Behind a drone's hub, a video antenna 155 mm long and weighing 10 g must lean back 30° from vertical on an SMA bulkhead socket with a 6.35 mm thread and 8 mm nuts, and this part carries it in propeller wash and through knocks. It hangs under a 1.5 mm roof plate, from two M2 × 4 screws that come down through the plate at x = ±24, 117 mm aft of the craft's centre; the plate has a central notch from 115 to 123 mm aft, 12 mm wide at its root and 26 mm at its mouth, through which the antenna rises. A panel below, 110 to 112.5 mm aft, leaves 2.2 mm under the roof within x = ±17, and the yearly number is 2,000.

The gap over the panel allows 2 mm of sheet, so the bracket is 2 mm aluminium 5052-H32, laser-cut and given one 30° bend with a 2 mm inside radius. This alloy bends without cracking at that radius.

The part over the panel stays within x = ±16.4, fillets included. Behind the panel two ears reach out to x = ±28 for the screws. Their M2 holes are tapped in the sheet, five turns of thread, so no loose nuts are needed under the roof.

Between the ears a tongue 13 mm wide bends down and aft, and the socket stands square on it, up through the notch. Slits 2 mm wide on each side free the tongue, so the bend does not pull at the ears.

The 6.5 mm socket hole lies 6.2 mm from the end of the bend, so that an 8 mm nut, 4.6 mm to its corners, sits on flat metal. It is drilled after bending and stays round.

The part in FreeCAD (millimetres):

```python
"""Antenna bracket. Carries the SMA socket under the roof plate. y runs aft, and the bend starts at y = 0, 112.5 mm aft of the craft's centre.
z = 0 is the underside of the flat sheet, whose upper face lies against the roof plate."""

import FreeCAD as App
import Part
from FreeCAD import Vector

ANTENNA_LEAN, BRACKET_T, BRACKET_BEND, BRACKET_Y, TONGUE_W, TONGUE_L, TONGUE_R, SMA_S = 30, 2, 2, 112.5, 13, 12.5, 4, 6.2
BRACKET_PLAN, BRACKET_SCREW = [(16, -8.5), (16, 0.5), (28, 0.5), (28, 8.5), (8.5, 8.5), (8.5, -2), (TONGUE_W / 2, -2), (TONGUE_W / 2, 0)], (24, 4.5)
SMA_HOLE = 6.5


def left_and_right(half):
    """A closed outline from its half at +x."""
    return half + [(-x, y) for x, y in half[::-1]]


BRACKET_HOLES = [(side * BRACKET_SCREW[0], BRACKET_Y + BRACKET_SCREW[1]) for side in (1, -1)]


def bracket_flange():
    points = [Vector(x, y, 0) for x, y in left_and_right(BRACKET_PLAN)]
    flange = Part.Face(Part.makePolygon(points + points[:1])).extrude(Vector(0, 0, BRACKET_T))
    upright = [e for e in flange.Edges if abs(e.CenterOfMass.z - BRACKET_T / 2) < 1e-6]
    corners = [e for e in upright if abs(e.CenterOfMass.x) > TONGUE_W or e.CenterOfMass.y > 1]
    return flange.makeFillet(1.5, corners)


flange = bracket_flange()
for x, y in BRACKET_HOLES:
    flange = flange.cut(Part.makeCylinder(1, BRACKET_T, Vector(x, y - BRACKET_Y, 0)))  # M2

section = Part.Face(Part.makePolygon([
    Vector(-TONGUE_W / 2, 0, 0),
    Vector(TONGUE_W / 2, 0, 0),
    Vector(TONGUE_W / 2, 0, BRACKET_T),
    Vector(-TONGUE_W / 2, 0, BRACKET_T),
    Vector(-TONGUE_W / 2, 0, 0),
]))
bend = section.revolve(Vector(0, 0, -BRACKET_BEND), Vector(-1, 0, 0), ANTENNA_LEAN)

# The tongue is drawn flat, with the bend's axis at the origin, and then leaned
tongue = Part.makeBox(TONGUE_W, TONGUE_L, BRACKET_T, Vector(-TONGUE_W / 2, 0, BRACKET_BEND))
tip = [e for e in tongue.Edges if e.CenterOfMass.y > TONGUE_L - 0.01 and abs(e.CenterOfMass.x) > TONGUE_W / 2 - 0.01]
tongue = tongue.makeFillet(TONGUE_R, tip)
tongue = tongue.cut(Part.makeCylinder(SMA_HOLE / 2, BRACKET_T, Vector(0, SMA_S, BRACKET_BEND)))
tongue.Placement = App.Placement(Vector(0, 0, -BRACKET_BEND), App.Rotation(Vector(1, 0, 0), -ANTENNA_LEAN))

result = flange.multiFuse([bend, tongue]).removeSplitter()
Part.show(result)
```
